The gear wanted here takes a servo's drive from a low level to a high one, past an obstacle on its own axis. Zero is the underside of its wheel.

- A fixed tower stands on the axis: 6.4 mm across up to 1.6 mm, then 3.3 mm up to 4.6 mm. Only above that is the 1.5 mm hardened pin free. A roof socket begins at 10.2 mm.
- Driven by 10 teeth, module 0.35, shift +0.3, tip 4.45 mm, 9.25 mm away, up to 2.0 mm; step 4.3; 10 N at stall.
- Drives a glass-filled nylon wheel on that same neighbouring axis: 29 teeth, module 0.5, shift -0.49, tip 15.2 mm, from 7.0 to 10.0 mm; 32 N.
- Between 2.0 and 7.0 mm, that axis carries a 7.6 mm pinion to stay clear of.
- A wall limits the diameter to 16.4 mm.
- Under the wheel, the driving gear's own 15.4 mm wheel and two fixed screw heads reach up to -0.3 mm.
- About 500 rpm, greased, both directions; 200,000 a year.

The tower leaves no pin to run on below 4.6 mm, so the gear is shaped like a hat. The wheel forms the brim, a 9.4 mm crown fits over the tower, and the pinion stands on top with a bore 5.1 mm long. The crown's inner face rests on the tower and takes the thrust.

Inside, the hat is 7 mm wide, at least 0.3 mm clear of the tower all round. Its 1.1 mm wall still passes the neighbouring pinion: 9.25 - 4.7 - 3.8 = 0.75 mm.

The wheel has 43 teeth and is 1.7 mm thick. For the output, 9.25 mm centres and 29 teeth of module 0.5 leave 8 teeth. A shift of +0.3 fattens their roots, with 0.77 mm of wall to the bore.

Acetal runs well on the steel pin; its wear against the filled nylon wheel is to be tested. It is injection moulded, with both sets of teeth and the bore in one mould half for concentricity. Three gates sit in recesses under the brim.

The model, in FreeCAD:

```python
"""Second gear."""

import FreeCAD as App
import Part
from FreeCAD import Vector
from math import acos, cos, pi, radians, sin, tan


class Teeth:
    def __init__(self, count, module, shift, tip_d, form_d):
        self.count = count
        self.module = module
        self.shift = shift
        self.tip_d = tip_d
        self.form_d = form_d


wall = 1.2  # thickness of the deck under the gears
draft = 0.5
lead_in = 0.3
pressure_angle = 20
second_wheel = Teeth(43, 0.35, -0.61, 15.5, 14.25)
second_pinion = Teeth(8, 0.5, 0.3, 5.32, 3.6)
first_face = 1
second_face = 1.7
third_face = 3
output_face = 4.7
gear_gap = 0.3  # between wheels that pass over each other
gear_bore = 1.55
gate_d = 1  # each gear is fed by three pin gates in a ring, whose scars lie in recesses
gate_scar = 0.1
gate_recess_d = 2.2
gate_rings = {"first": (4.2, 0.3), "second": (5.3, 0.5), "third": (3.8, 0.5), "output": (5.8, 0.5)}  # radius, and depth of the recesses
deck_under = 20.5
deck_top = deck_under + wall
first_z = deck_top + gear_gap
second_z = first_z + first_face + gear_gap
third_z = second_z + second_face + gear_gap
third_wheel_z = third_z + output_face + gear_gap
gears_top = third_wheel_z + third_face
hat_d = 9.4  # the second gear is a hat over the pin tower
hat_wall = 1.2
tower_top = 27.9


def lean(height, angle=draft):
    """How far a drafted face moves over a height."""
    return height * tan(radians(angle))


def half_angle(teeth, r):
    """Half a tooth's thickness at a radius, in radians; under the base circle the flank is radial."""
    angle = radians(pressure_angle)
    roll = acos(min(teeth.count * teeth.module * cos(angle) / 2 / r, 1))
    return (pi / 2 + 2 * teeth.shift * tan(angle)) / teeth.count + tan(angle) - angle - tan(roll) + roll


def base_r(teeth):
    return teeth.count * teeth.module * cos(radians(pressure_angle)) / 2


def root_r(teeth):
    """The floor of the round root, which is tangent to both flanks."""
    form_r = teeth.form_d / 2
    gap, roll = pi / teeth.count - half_angle(teeth, form_r), acos(min(base_r(teeth) / form_r, 1))
    return form_r * (cos(gap) - sin(gap) * tan((pi / 2 - roll - gap) / 2))


def gear_outline(teeth):
    """Involute teeth with full round roots; a tooth points along x."""
    form_r, tip_r = teeth.form_d / 2, teeth.tip_d / 2
    start_r = max(base_r(teeth), form_r)

    def polar(r, angle):
        return Vector(r * cos(angle), r * sin(angle), 0)

    def flank(r, tooth, side):
        return polar(r, 2 * pi * tooth / teeth.count + side * half_angle(teeth, r))

    def flank_edges(tooth, side):
        """One side of a tooth, from the root to the tip."""
        side_edges = []
        if form_r < start_r:
            side_edges.append(Part.LineSegment(flank(form_r, tooth, side), flank(start_r, tooth, side)).toShape())
        curve = Part.BSplineCurve()
        curve.interpolate([flank(r, tooth, side) for r in radii])
        side_edges.append(curve.toShape())
        return side_edges

    radii = [start_r + (tip_r - start_r) * k**1.5 for k in (0, 0.25, 0.5, 0.75, 1)]
    edges = []
    for tooth in range(teeth.count):
        edges += flank_edges(tooth, -1)
        edges.append(Part.LineSegment(flank(tip_r, tooth, -1), flank(tip_r, tooth, 1)).toShape())
        edges += reversed(flank_edges(tooth, 1))
        root = polar(root_r(teeth), 2 * pi * (tooth + 0.5) / teeth.count)
        edges.append(Part.Arc(flank(form_r, tooth, 1), root, flank(form_r, tooth + 1, -1)).toShape())
    return Part.Face(Part.Wire(edges))


def gate_recesses(gear):
    """Three recesses in a ring, from a face on z = 0 upward, each round the scar of its gate."""
    ring, depth = gate_rings[gear]
    recess = Part.makeCone(gate_recess_d / 2, gate_recess_d / 2 - lead_in, depth, Vector(ring, 0, 0))
    recess = recess.cut(Part.makeCylinder(gate_d / 2, depth, Vector(ring, 0, depth - gate_scar)))
    return [recess.rotated(Vector(0, 0, 0), Vector(0, 0, 1), angle) for angle in (0, 120, 240)]


crown, height = tower_top - second_z, gears_top - second_z
inside, bore = hat_d / 2 - hat_wall, gear_bore / 2

wheel = gear_outline(second_wheel).extrude(Vector(0, 0, second_face))

hat_top = crown + hat_wall
hat = Part.makeCone(hat_d / 2, hat_d / 2 - lean(hat_top, 2 * draft), hat_top)
hat = hat.makeFillet(hat_wall * 0.8, [e for e in hat.Edges if e.CenterOfMass.z > hat_top - 0.01])

pinion = gear_outline(second_pinion).extrude(Vector(0, 0, height))

profile = [(0, 0), (inside + lean(crown), 0), (inside, crown - lead_in), (inside - lead_in, crown), (bore + lead_in, crown),
           (bore, crown + lead_in), (bore, height), (0, height), (0, 0)]
hollow = Part.Face(Part.makePolygon([Vector(x, 0, z) for x, z in profile]))
hollow = hollow.revolve(Vector(0, 0, 0), Vector(0, 0, 1), 360)

gear = wheel.fuse(hat).fuse(pinion).removeSplitter()
gear = gear.cut(hollow)
for recess in gate_recesses("second"):
    gear = gear.cut(recess)

result = gear.removeSplitter()
Part.show(result)
```
